An air valve, a regulator and a hose holder ride on top of a robot's wrist, and this part fixes all three to a milled face that slopes at 50°. From the middle of that face it has M6 threads 35 mm up and down the slope and 40 mm to each side; the feet of regulator and holder, 22 x 104 x 4 mm, lie across on the same screws. On the near side, which is the left as one looks up the slope, the 0.2 kg valve hangs upright beside the wrist, whose flank is 70 mm from the middle, on a plane at 81 mm, by two M3 screws that lie 61.7 and 73.9 mm up the slope and 60.0 and 49.8 mm below the face; hoses tug at everything as the wrist moves, the air is dusty, and 300 a year are needed.

One bent sheet joins the sloping face to the upright valve face, with no second bracket to line up. It is S235, 4 mm thick, laser-cut, bent once with a 5 mm inner radius, and powder-coated. In 4 mm, the valve's M3 threads have eight turns.

The flange hangs down the near side and clears the wrist's flank by 7 mm. Measured from the plate's top it is up to 91 mm deep near the valve and 35 mm along the lower half, where it carries nothing. The flat part is 142 mm wide and 232 mm along the slope. Four 6.6 mm holes let the M6 screws clamp both feet and the plate together. The valve's holes are set askew to the bend, which is what brings it upright on a 50° slope.

The part in CadQuery (millimetres):

```python
"""Valve plate, drawn upside down: its top lies on z = 0, and z = 4 rests on the milled face.

The bend starts at x = 0, 72 mm to the near side of that face's middle; y runs up the slope from the middle.
"""

import math
import cadquery as cq

CLEAR = {6: 6.6}
WRIST_HALF = 70
CROWN_TILT = 50  # the slanted face under the valve plate
CROWN_SPOTS = [(x, y) for x in (-35, 35) for y in (-40, 40)]
LIGHT = 4
BEND_R = {LIGHT: 5}

VALVE_PLATE_EDGE = WRIST_HALF + 2
VALVE_FACE = BEND_R[LIGHT] + LIGHT
VALVE_SCREWS = [(-8, -9), (8, -9)]

y0, y1 = -120, 112
length = 142

plate = (
    cq.Workplane("XY")
    .moveTo(-length / 2, (y0 + y1) / 2)
    .rect(length, y1 - y0)
    .pushPoints([(-y - VALVE_PLATE_EDGE, -x) for x, y in CROWN_SPOTS])
    .circle(CLEAR[6] / 2)
    .extrude(LIGHT)
    .edges("|Z and <X")
    .fillet(10)
)

bend = (
    cq.Workplane("YZ")
    .moveTo((y0 + y1) / 2, LIGHT / 2)
    .rect(y1 - y0, LIGHT)
    .revolve(90, (0, VALVE_FACE), (-1, VALVE_FACE))
)

# corners of the flange: y, height above the bend, radius
corners = [(y0, 0, 0), (y1, 0, 0), (112, 62, 14), (40, 84, 14), (-30, 26, 20), (-120, 26, 10)]
flange = (
    cq.Workplane("YZ", origin=(BEND_R[LIGHT], 0, VALVE_FACE))
    .polyline([(y, z) for y, z, _ in corners])
    .close()
    .extrude(LIGHT)
)
for y, z, r in corners:
    if r:
        corner = (BEND_R[LIGHT] + LIGHT / 2, y, VALVE_FACE + z)
        flange = flange.edges("|X").edges(cq.selectors.NearestToPointSelector(corner)).fillet(r)

tilt = math.radians(90 + CROWN_TILT)
valve_at = cq.Plane(origin=(VALVE_FACE, 62, 52), xDir=(0, math.cos(tilt), math.sin(tilt)), normal=(1, 0, 0))
valve_holes = cq.Workplane(valve_at).pushPoints(VALVE_SCREWS).circle(3 / 2).extrude(-(LIGHT + 0.5))

result = plate.union(bend).union(flange).cut(valve_holes)
```
